This cover closes the underside of a cargo drone's nose or tail against rain and dust, 600 a year. Take the aircraft's middle as datum, y toward the end and z up from the arm's axis: the upper cover's rim lies at z = 0, 193 mm to each side (200 at the arms' roots, as far as y = 331) and out to y = 411, where a rubber ring with a 56 mm groove surrounds the arm; a deck's underside at z = -37.5 offers M4 nuts at (±146, 356) and (±110, 270), above that deck the frame lies from z = -30 up (from -36 over the middle 88 mm) and ends at y = 284, where it is open for leads from x = 152 to 174 at each side, the side arms' roots and their locking levers need room up to y = 319, and a battery's face stands at y = 238. In the tail an aerial 9 mm thick hangs from the deck at (-38, 363) down to z = -117.5, the nose carries a camera foot on M3 screws at (-10, 342) and (12, 342) with leads leaving at (0, 366), and the cargo box starts at z = -231.

At 600 a year a mould pays, and it gives screw wells and a fitted rim in one shot. ASA stands sun and rain. The wall is 2 mm.

The belly narrows from 193 mm half width at the rim to 126 at z = -110, so it draws from the mould; the back wall starts at y = 242 and leans by 2 degrees, and so do the steps beside the arms' roots. At the aerial the belly is only about 103 mm deep, so a chin drops to z = -128 and leaves 8.5 mm under the aerial's tip. The camera's screws and a 12 mm hole for the leads go through the chin's floor, where the hole also drains water.

Four tapered wells bring the M4 heads up to a 2 mm seat against the deck, so short screws do. The rim is cut away for the frame, steps in beside the arms' roots, and has a half-round notch of 28 mm radius for the rubber ring.

Cut off level with the deck as far as y = 319, the cover would let rain and dust in: through a slit of 7.5 mm (1.5 mm over the middle 88 mm) between its edge and the frame's underside, and beside each arm's root through an opening up to 35 mm long, from the frame's end at y = 284 to y = 319. So the back wall rises to 1 mm under the frame, and passes the deck's edge at y = 246 with 0.7 mm to spare. Beside the arms' roots the sides step in to x = 178, between the leads' way out, which ends at x = 174, and the locking lever, whose swing comes in to x = 184. Under the frame these steps also end 1 mm short; past its end they rise to the rim.

A bead of neutral silicone closes the joint of about 1 mm along the frame. It is laid from outside with the battery out; whoever takes the cover off cuts the bead, and lays a new one afterwards. A foam strip under the frame would have only 2 mm of width before it met the deck.

The upper cover is open beside the arms' roots too. Its designer is asked for the same step above z = 0: a 2 mm wall that stands on this one, from the frame's end to y = 321 and from there out to its side. Without it, rain still comes in over this cover's edge.

CAD program (build123d, mm):

```python
"""Lower shell."""

import math
from functools import cache
from build123d import *

BEAM_H = 60
SADDLE_EAR = 6
COLLAR_Y = 411
COLLAR_D = 56
DECK_T = 1.5
END_DECK_Z = -BEAM_H / 2 - SADDLE_EAR - DECK_T
WALL = 2
SHELL_BACK = 241
SHELL_CROWN = 14
NOTCH_Y = 319
ROOT_X = 178  # beside the arms' roots the sides step in to here, between the leads and the locking lever
FRAME_END, SADDLE_W, FRAME_GAP = 284, 88, 1  # the frame's end, the width of its deeper middle, and the joint along it, which a bead of silicone closes
BELLY_ROWS = [(0, 193, 411, 60), (-22, 192, 410, 60), (-44, 189, 407, 59), (-64, 185, 401, 57), (-82, 178, 391, 53), (-96, 166, 377, 47), (-105, 149, 359, 40), (-110, 126, 336, 32)]
CHIN_ROWS = [(-50, 52, 300, 402), (-94, 60, 306, 396), (-128, 54, 314, 382)]  # height, half width, back, front
BELLY_SCREWS = [(-146, 356), (146, 356), (-110, 270), (110, 270)]
CHIN_SCREWS, CHIN_HOLE, CHIN_HOLE_D = [(-10, 342), (12, 342)], (0, 366), 12
CLEAR = {3: 3.4, 4: 4.5, 5: 5.5, 6: 6.6, 8: 9.0}
Y = Vector(0, 1, 0)
Z = Vector(0, 0, 1)
UP, DOWN = (Align.CENTER, Align.CENTER, Align.MIN), (Align.CENTER, Align.CENTER, Align.MAX)


def round_off(radius, *points):
    """Rounds the corners of the sketch that lie nearest to the points."""
    fillet([min(vertices(), key=lambda v: math.dist((v.X, v.Y), p)) for p in points], radius)


def rod(d, length, along, *points, mode=Mode.ADD):
    with Locations(*[Plane(p, z_dir=along).location for p in points]):
        Cylinder(d / 2, length, align=UP, mode=mode)


def tapered(sketch, z0, z1, draft):
    """A prism from z0 to z1 that narrows by the draft (a negative one widens it)."""
    with BuildPart() as prism:
        extrude(Pos(0, 0, z0) * sketch, amount=abs(z1 - z0), dir=Z * math.copysign(1, z1 - z0), taper=draft)
    return prism.part


def rounded_box(xs, ys, radius):
    with BuildSketch() as plan:
        with Locations((sum(xs) / 2, sum(ys) / 2)):
            RectangleRounded(abs(xs[1] - xs[0]), abs(ys[1] - ys[0]), radius)
    return plan.sketch


def plan(z, half, front, radius):
    with BuildSketch(Plane.XY.offset(z)) as section:
        with BuildLine():
            Polyline((half, front - SHELL_CROWN), (half, 200), (-half, 200), (-half, front - SHELL_CROWN))
            ThreePointArc((-half, front - SHELL_CROWN), (0, front), (half, front - SHELL_CROWN))
        make_face()
        round_off(radius, (-half, front), (half, front))
    return section.sketch


def inset(rows, wall):
    """The rows one wall further in; the first keeps its height."""
    out = []
    for k, (z, half, front, radius) in enumerate(rows):
        a, b = rows[max(k - 1, 0)], rows[min(k + 1, len(rows) - 1)]
        slope = math.atan2((a[1] - b[1] + a[2] - b[2]) / 2, abs(b[0] - a[0])) if k < len(rows) - 1 or len(rows) == 2 else math.pi / 2
        sink = wall * math.sin(slope) * math.copysign(1, b[0] - a[0]) * (0 < k and len(rows) > 2)
        out.append((z - sink, half - wall * math.cos(slope), front - wall * math.cos(slope), radius - wall * math.cos(slope)))
    return out


def stub_notch():
    with BuildPart() as notch:
        rod(COLLAR_D, 40, Y, (0, COLLAR_Y - 20, 0))
    return notch.part


@cache
def lower_body(wall=0):
    """The lower shell as a solid; with a wall, the room inside it."""
    with BuildPart() as body:
        loft([plan(*row) for row in inset(BELLY_ROWS, wall)])
        loft([Pos(0, 0, z + wall * (z == CHIN_ROWS[-1][0])) * rounded_box((wall - half, half - wall), (back + wall, front - wall), 14 - wall) for z, half, back, front in CHIN_ROWS])  # the chin
        for side in (-1, 1):  # wider at the arms' roots, to meet the upper cover's rim
            loft([Pos(0, 0, z) * rounded_box((side * 150, side * (out - wall)), (210, front - wall), 6 - wall) for z, out, front in ((0, 200, NOTCH_Y + 12), (END_DECK_Z - 7 + wall / 2, 198, NOTCH_Y + 10), (END_DECK_Z - 15 + wall, 184, NOTCH_Y + 4))], ruled=True)
        add(tapered(rounded_box((-260, 260), (150, SHELL_BACK + 1 + wall), 2), 1, -140, -2), mode=Mode.SUBTRACT)
        for side in (-1, 1):  # the steps beside the arms' roots
            add(tapered(rounded_box((side * (ROOT_X - wall), side * 260), (150, NOTCH_Y + wall), 2 + wall), 1, -140, -2), mode=Mode.SUBTRACT)
        with Locations(*[(x, y, END_DECK_Z - WALL + wall) for x, y in BELLY_SCREWS]):
            Cone(6.8 + wall, 4.6 + wall, 85, align=DOWN, mode=Mode.SUBTRACT)  # wells for the screws
    return body.part


@cache
def lower_openings():
    """What is left out of the lower shell's walls: for the frame, the rubber ring, the screws and the sensors' leads."""
    with BuildPart() as openings:
        add(tapered(rounded_box((-260, 260), (150, FRAME_END + FRAME_GAP + 0.5), 2), 0, -BEAM_H / 2 - FRAME_GAP, 1.5))
        add(tapered(rounded_box((-SADDLE_W / 2 - 2 * FRAME_GAP, SADDLE_W / 2 + 2 * FRAME_GAP), (200, FRAME_END - 10), 2), 0, -BEAM_H / 2 - SADDLE_EAR - FRAME_GAP, 1.5))  # the frame's deeper middle
        rod(CLEAR[4], WALL, -Z, *[(x, y, END_DECK_Z) for x, y in BELLY_SCREWS])
        rod(CLEAR[3], WALL, Z, *[(x, y, CHIN_ROWS[-1][0]) for x, y in CHIN_SCREWS])
        rod(CHIN_HOLE_D, WALL, Z, (*CHIN_HOLE, CHIN_ROWS[-1][0]))  # also the drain
        add(stub_notch())
    return openings.part


with BuildPart() as part:
    add(lower_body())
    add(lower_body(WALL), mode=Mode.SUBTRACT)
    add(lower_openings(), mode=Mode.SUBTRACT)

result = part.part
```
